- An arm at the left end of a sampler's beam; it carries the keypad's rest.
- Datum: the outer face of the beam's end cap.
- The cap is 15 thick. In its underside is a notch, 20 wide and 4 deep, open at the face. It runs through the cap, and the beam's end closes it behind. An M5 thread goes up from the notch's middle, 7.5 behind the face. A knob screw fits it.
- The rest is a flat plate, 60 wide, centred 74 outside the face. It leans back 25° from upright, facing the user, and has one M3 hole in its middle.
- Load: 25 N down at the rest, keypad and finger together.
- Users take the arm off by hand, and it must not swing when the knob is tight.
- 500 a year.

A round bar is enough here, with one flat at each end. I saw 15 mm bar in 6061 to 101.5, then mill the step in V-blocks and the leaning flat on an angle plate.

The step is 14.5 long and leaves 9.5 of the bar's height. Its top lies flat against the notch's ceiling, and its shoulder against the cap's face, so the arm can't swing. The knob's screw passes through a hole of 5.5.

The step stops 0.5 short of the beam's end. At the notch's full 15 it would have no gap there: cut slightly long, it would meet the beam first and keep the shoulder off the cap.

The 25 N act 81.5 mm from that screw, a moment of about 2 N m. The weakest section is the step at the hole, with about 30 MPa. The knob's screw pulls with about 320 N, as the step's inner end bears only 7 mm away.

For the rest, a flat 44 long is cut 1 mm deep, at 25° to upright. It gives a seat 7.5 wide, with an M3 thread 7 deep.

The model, in FreeCAD:

```python
"""Terminal rod: the keypad's arm.

The origin is on the bar's axis, at the end cap's inner face, 15 behind the brief's datum. The arm runs out toward -X; +Z is up and -Y faces the user.
"""

import FreeCAD as App
import Part
from FreeCAD import Vector

BEAM_L = 828
CAP_T = 15
BEAM_END = BEAM_L / 2 - CAP_T
BRACKET_D = 15
BRACKET_L = 101.5
BRACKET_GAP = 0.5  # between the step and the beam's end, so that the shoulder meets the cap first
BRACKET_Z = 2
BRACKET_FLAT = 6.5
NOTCH_H = 4
REST_X = -488
REST_W = 60
REST_LEAN = 25
REST_SEAT = App.Placement(
    Vector(REST_X + BEAM_END, 0, 0), App.Rotation(Vector(1, 0, 0), 90 - REST_LEAN)
) * App.Placement(Vector(0, 0, BRACKET_FLAT), App.Rotation())
PITCH = {2: 0.4, 2.5: 0.45, 3: 0.5, 4: 0.7, 5: 0.8, 6: 1, 10: 1}
CLEARANCE = {2: 2.4, 3: 3.4, 4: 4.5, 5: 5.5}


def bore(shape, place, d, depth, point=False):
    hole = Part.makeCylinder(d / 2, depth, Vector(0, 0, -depth))
    shape = shape.cut(hole.transformed(place.toMatrix()))
    if point:
        tip = Part.makeCone(0, d / 2, 0.3 * d, Vector(0, 0, -depth - 0.3 * d))
        shape = shape.cut(tip.transformed(place.toMatrix()))
    return shape


def tap_blind(shape, place, d, depth):
    shape = bore(shape, place, d, depth)
    return bore(shape, place, d - PITCH[d], depth + 3 * PITCH[d], point=True)


bar = Part.makeCylinder(BRACKET_D / 2, BRACKET_L, Vector(-BRACKET_GAP, 0, 0), Vector(-1, 0, 0))

# the step lies in the end cap's notch and against its face
step_z = NOTCH_H - BRACKET_Z
bar = bar.cut(Part.makeBox(CAP_T, BRACKET_D, BRACKET_D - step_z, Vector(-CAP_T, -BRACKET_D / 2, step_z)))
bar = bore(bar, App.Placement(Vector(-CAP_T / 2, 0, BRACKET_D / 2), App.Rotation()), CLEARANCE[5], 2 * BRACKET_D)

flat = Part.makeBox(REST_W + 2, BRACKET_D, BRACKET_D, Vector(-(REST_W + 2) / 2, -BRACKET_D / 2, 0))
bar = bar.cut(flat.transformed(REST_SEAT.toMatrix()))
bar = tap_blind(bar, REST_SEAT, 3, 7)

result = bar.removeSplitter()
Part.show(result)
```
